Two chains carry the lowered platform of a sewing table. Each hangs from an M5 eye bolt, and this part holds that bolt under the table's board. Datum: the bolt's axis, at the board's underside.

- The bolt's nut, 8 mm across flats and 6.2 mm high, bears 18 mm below the board. It is turned with a spanner to set the height.
- The bolt's tip may rise into a hole in the board.
- Load: 150 N, taken as straight down.
- An opening in the board begins 16.5 mm to one side. A 2 mm chamfer on its lower edge brings that to 14.5 mm at the underside.
- Moving parts pass 8 mm behind the axis and, on the side away from the opening, 16 mm beside it; the space in front is free for 44 mm.
- The board is 18 mm MDF.
- Vibration from the sewing machine.
- 40,000 a year.

With free space only in front, the fixing has to stand forward of the bolt. A Z does this: a tab under the nut, a short upright, and a foot that runs forward under the board. It is 2 mm S235 from a progressive die, zinc plated.

The tab ends 6 mm behind the bolt's axis, clear of the moving parts. At 30 mm wide, the part reaches 0.5 mm under the opening's chamfer but stays 1.5 mm short of its wall; on the other side it clears the moving parts by 1 mm. Above the nut, 11.8 mm is left for the spanner.

The bolt hangs 21 mm behind the nearer screw, so the foot is pried off the board. A second screw stands 16 mm further forward, and the foot ends 43 mm from the bolt. The nearer screw then takes about 150 x 43 / 22 = 290 N, which needs a pull-out test. The foot is weakest across that screw's hole: 3.15 N m on 17 mm³ gives 185 MPa, against 235.

The model, in FreeCAD:

```python
"""Chain hanger. z = 0 is the board's underside and +Y points to the front; the bolt's axis is at y = -9."""

import math

import FreeCAD as App
import Part
from FreeCAD import Vector

SHEET = 2
SHEET_R = 2
FLANGE_R = 3
KNEE = SHEET + SHEET_R
SCREW_HOLE = 4.5
EYE_HOLE = 5.5
HANGER_W = 30
HANGER_DEPTH = 20
HANGER_FOOT = 34
HANGER_TAB = 17
HANGER_EYE = 11
HANGER_SCREWS = [(0, 12), (0, 28)]


def pt(y, z):
    return Vector(-HANGER_W / 2, y, z)


def line(start, end):
    return Part.LineSegment(start, end).toShape()


def arc(start, center, radius, angle, end):
    """Arc from start to end, with its middle at the given angle around center."""
    a = math.radians(angle)
    middle = center + Vector(0, radius * math.cos(a), radius * math.sin(a))
    return Part.Arc(start, middle, end).toShape()


# side profile: foot along the top, plate down, tab for the eye bolt at the bottom
top_bend = pt(KNEE, -KNEE)
tab_bend = pt(-SHEET_R, KNEE - HANGER_DEPTH)
profile = Part.Wire([
    line(pt(HANGER_FOOT, 0), pt(KNEE, 0)),
    arc(pt(KNEE, 0), top_bend, KNEE, 135, pt(0, -KNEE)),
    line(pt(0, -KNEE), pt(0, KNEE - HANGER_DEPTH)),
    arc(pt(0, KNEE - HANGER_DEPTH), tab_bend, SHEET_R, -45, pt(-SHEET_R, SHEET - HANGER_DEPTH)),
    line(pt(-SHEET_R, SHEET - HANGER_DEPTH), pt(SHEET - HANGER_TAB, SHEET - HANGER_DEPTH)),
    line(pt(SHEET - HANGER_TAB, SHEET - HANGER_DEPTH), pt(SHEET - HANGER_TAB, -HANGER_DEPTH)),
    line(pt(SHEET - HANGER_TAB, -HANGER_DEPTH), pt(SHEET - KNEE, -HANGER_DEPTH)),
    arc(pt(SHEET - KNEE, -HANGER_DEPTH), tab_bend, KNEE, -45, pt(SHEET, KNEE - HANGER_DEPTH)),
    line(pt(SHEET, KNEE - HANGER_DEPTH), pt(SHEET, -KNEE)),
    arc(pt(SHEET, -KNEE), top_bend, SHEET_R, 135, pt(KNEE, -SHEET)),
    line(pt(KNEE, -SHEET), pt(HANGER_FOOT, -SHEET)),
    line(pt(HANGER_FOOT, -SHEET), pt(HANGER_FOOT, 0)),
])
hanger = Part.Face(profile).extrude(Vector(HANGER_W, 0, 0))

corners = [
    e for e in hanger.Edges
    if abs(e.tangentAt(e.FirstParameter).z) > 0.99
    and (abs(e.CenterOfMass.y - HANGER_FOOT) < 1e-4
         or abs(e.CenterOfMass.y - (SHEET - HANGER_TAB)) < 1e-4)
]
hanger = hanger.makeFillet(FLANGE_R, corners)

holes = [
    Part.makeCylinder(SCREW_HOLE / 2, HANGER_DEPTH + 2, Vector(x, y, -HANGER_DEPTH - 1))
    for x, y in HANGER_SCREWS
]
# the tab for the eye bolt
holes.append(
    Part.makeCylinder(EYE_HOLE / 2, HANGER_DEPTH + 2, Vector(0, SHEET - HANGER_EYE, -HANGER_DEPTH - 1))
)
for hole in holes:
    hanger = hanger.cut(hole)

result = hanger
Part.show(result)
```
